A disc holder for a dental mill tilts between two supports; this part carries both on the mill's slide.

Datum: top face under the crossing axes, x right, y rearward, mm.
- Slide: pad 180 x 120, 8 high; M4 threads at x ±66.5, y -42 and 51.
- Left support: foot 30 wide from x -130, y -57 to 65; M4 threads at (-115, -42), (-115, 46); 4 mm pin at (-118, 3).
- Right support: foot x 93.5 to 158; M4 threads at x 100 and 152, y -15 and 26; 4 mm pin at (142, 0).
- Both must swing slightly into line before they are tightened.
- M3 screws from above: (±57, 59), (164.5, -45), (164.5, 58).
- Sensor wire along the rear edge, x -115 to 108.
- 30 N cutting force, 75 mm up; abrasive dust.
- Of 5 kg allowed, the rest takes 4.2 kg.
- 1,000 a year.

Two supports must stand firmly here, yet line up first. The part is a plate of 6061-T6, 301 x 122 x 8 mm, milled and anodised. It weighs 301 x 122 x 8 x 2.7e-6 = 0.79 kg. In steel it would weigh 2.3 kg, and only 0.8 kg is left, which the aluminium just meets.

The supports are screwed from below. The nearest heads end 6.5 mm outside the pad, and its 8 mm height clears them.

Each support turns on one pin. The 4.5 mm holes leave M4 screws 0.25 mm each way, so the left support can swing 0.25 / 45, about 0.3°. The right pin stands at the right end of a slot 4.05 mm wide, which holds it front to back and leaves it free to turn.

Counterbores 4 mm deep take the heads of the slide's screws. A rebate in the rear edge, 3 mm wide and 6 mm deep, takes the wire; its corners are rounded for the cutter. There are also a 6 mm hole at the left and an 8 x 3.5 mm slot at the right.

The model, in build123d:

```python
"""Base."""

from build123d import *

CLEAR = {2.5: 2.9, 3: 3.4, 4: 4.5}
SLIP = 0.02
DOWEL_D = 4
BASE_X, BASE_Y, BASE_T = (-130, 171), (-57, 65), 8
FIXING_AT = [(x, y) for x in (-66.5, 66.5) for y in (-42, 51)]
FIXING_SINK_D, FIXING_SINK_H = 8, 4
LEFT_BOLTS = [(-115, -42), (-115, 46)]
RIGHT_BOLTS = [(x, y) for x in (100, 152) for y in (-15, 26)]
LEFT_DOWEL = (-118, 3)
BASE_SLOTS = [((133, 0), 22, 4.05), ((151, 5), 8, 3.5)]  # middle, length, width
SPARE_AT, SPARE_D = (-115, 56), 6
DUCT_SCREWS, PANEL_BOLTS = [(-57, 59), (57, 59)], [(164.5, -45), (164.5, 58)]
REBATE_X, REBATE_W, REBATE_H, REBATE_R = (-121, 118), 3, 6, 3  # way of the sensor wire


def span(u, v, radius=0):
    """A rectangle between two pairs of limits."""
    width, height = abs(u[1] - u[0]), abs(v[1] - v[0])
    with BuildSketch(mode=Mode.PRIVATE) as sketch, Locations((sum(u) / 2, sum(v) / 2)):
        RectangleRounded(width, height, radius) if radius else Rectangle(width, height)
    return sketch.sketch


def pad(plane, face, height):
    extrude(plane * face, height, dir=plane.z_dir)


def pocket(plane, face, depth):
    extrude(plane * face, depth, dir=-plane.z_dir, mode=Mode.SUBTRACT)


def holes(plane, points, d, depth):
    """Holes into a plane, against its normal; along it if depth is negative."""
    with Locations(*[plane.location * Pos(*p, -depth / 2) for p in points]):
        Cylinder(d / 2, abs(depth), mode=Mode.SUBTRACT)


def level(z):
    return Plane.XY.offset(z)


def rebate():
    return span(REBATE_X, (BASE_Y[1] - REBATE_W, BASE_Y[1] + 2 * REBATE_W), REBATE_R)


with BuildPart() as base:
    pad(level(-BASE_T), span(BASE_X, BASE_Y), BASE_T)
    holes(Plane.XY, FIXING_AT + LEFT_BOLTS + RIGHT_BOLTS, CLEAR[4], BASE_T)
    holes(Plane.XY, FIXING_AT, FIXING_SINK_D, FIXING_SINK_H)
    holes(Plane.XY, DUCT_SCREWS + PANEL_BOLTS, 3, BASE_T)
    holes(Plane.XY, [LEFT_DOWEL], DOWEL_D + SLIP, BASE_T)
    holes(Plane.XY, [SPARE_AT], SPARE_D, BASE_T)
    with BuildSketch():
        for middle, length, width in BASE_SLOTS:
            with Locations(middle):
                SlotOverall(length, width)
    extrude(amount=-BASE_T, mode=Mode.SUBTRACT)
    pocket(Plane.XY, rebate(), REBATE_H)

result = base.part
```
